- Closes the right half of a cabinet's front opening, 870 mm wide and 420 mm high. Another leaf closes the left half. Gaps are 3 mm all round.
- Turns outward by 100° on 6 mm pins from above and below, 12 mm in from the opening's right edge and 9 mm behind the front face.
- Rests on a centre post whose face lies 18 mm behind the front.
- Carries a swing-handle lock at mid-height, 38 mm right of the opening's centre. Its body is 23.6 × 107.6 mm, with M4 screws 61 mm above and below.
- Must hold the left leaf shut: that leaf's tongue, 30 mm wide, reaches 10 mm past the centre, 15 to 18 mm behind the front and 100 mm below mid-height.
- Takes a stay lug, 30 × 14 mm, inside its top edge, 110 mm from the hinge line, and an M4 earth stud.
- 200 a year, for a factory floor.

Half the opening less the gaps leaves a leaf of 430.5 × 414 mm. A flat sheet that wide would flap, so I fold all four edges back into a pan 18 mm deep, which is also the distance to the centre post. It is 1.52 mm DC01, laser-cut, folded and powder-coated, with the corners relieved so that the folds don't tear.

The top and bottom flanges take the pivot pins in 6.3 mm holes. They are drilled after bending, because errors in two folds would otherwise put them out of line. The top flange gives the stay lug a face to sit on, and the hinge-side flange takes the earth stud.

The free flange has a notch in its rear edge, 34.8 mm wide and 3.8 mm deep. The tongue lies in it with 2.4 mm at each side and 0.8 mm in front, so the left leaf can't open before this one. The lock needs a 24 × 108 mm window and two 4.5 mm holes.

The model, in CadQuery:

```python
"""Right door. The origin is the middle of the leaf's front face; x points right, to the hinge side, y down and z back into the cabinet."""

import cadquery as cq

SHEET = 1.52
HEAVY = 3.04
CLEAR = {3: 3.4, 4: 4.5, 5: 5.5, 6: 6.6, 8: 9}
STUD_HOLE = 4
GAP = 3
OPENING_W = 870
OPENING_H = 420
DOOR_W = (OPENING_W - 3 * GAP) / 2
DOOR_H = OPENING_H - 2 * GAP
DOOR_D = 18
PIVOT_Y = DOOR_D / 2
PIVOT_HOLE = 6.3
LOCK_X = 38
LOCK_CUT = (24, 108)
LOCK_HOLES = [(0, -61), (0, 61)]
TONGUE, TONGUE_Z, DOOR_EARTH_AT = (20, 30), -100, (10.5, 120)  # the locked door shuts in the other's tongue


def channel(width, length, depth, t):
    """A sheet along y with its two long sides folded up."""
    outer = (
        cq.Workplane("XY")
        .box(width, length, depth, centered=(True, True, False))
        .edges("|Y and <Z")
        .fillet(2 * t)
    )
    inner = (
        cq.Workplane("XY", origin=(0, 0, t))
        .box(width - 2 * t, length, depth - t, centered=(True, True, False))
        .edges("|Y and <Z")
        .fillet(t)
    )
    return outer.cut(inner)


def pan(width, height, depth, t):
    """A sheet with four flanges folded up, relieved at the corners."""
    sides = channel(width, height - 4 * t, depth, t)
    ends = channel(height, width - 4 * t, depth, t).rotate((0, 0, 0), (0, 0, 1), 90)
    reliefs = (
        cq.Workplane("XY")
        .rarray(width, height, 2, 2)
        .rect(5.2 * t, 5.2 * t)
        .extrude(depth)
    )
    return sides.union(ends).cut(reliefs)


play = 0.8
lock = LOCK_X - (DOOR_W + GAP) / 2

pivot_holes = (
    cq.Workplane("XZ")
    .center((DOOR_W - DOOR_D) / 2, PIVOT_Y)
    .circle(PIVOT_HOLE / 2)
    .extrude(DOOR_H, both=True)
)
earth_hole = (
    cq.Workplane("YZ")
    .center(-DOOR_EARTH_AT[1], DOOR_EARTH_AT[0])
    .circle(STUD_HOLE / 2)
    .extrude(DOOR_W)
)
tongue_notch = cq.Workplane("XY", origin=(-DOOR_W / 2, -TONGUE_Z, DOOR_D - HEAVY - play)).box(
    DOOR_W, TONGUE[1] + 6 * play, HEAVY + play, centered=(True, True, False)
)
lock_cut = (
    cq.Workplane("XY", origin=(lock, 0, 0))
    .box(*LOCK_CUT, SHEET, centered=(True, True, False))
    .edges("|Z")
    .fillet(2)
)
lock_holes = (
    cq.Workplane("XY", origin=(lock, 0, 0))
    .pushPoints(LOCK_HOLES)
    .circle(CLEAR[4] / 2)
    .extrude(SHEET)
)

result = (
    pan(DOOR_W, DOOR_H, DOOR_D, SHEET)
    .cut(pivot_holes)
    .cut(earth_hole)
    .cut(tongue_notch)
    .cut(lock_cut)
    .cut(lock_holes)
)
```
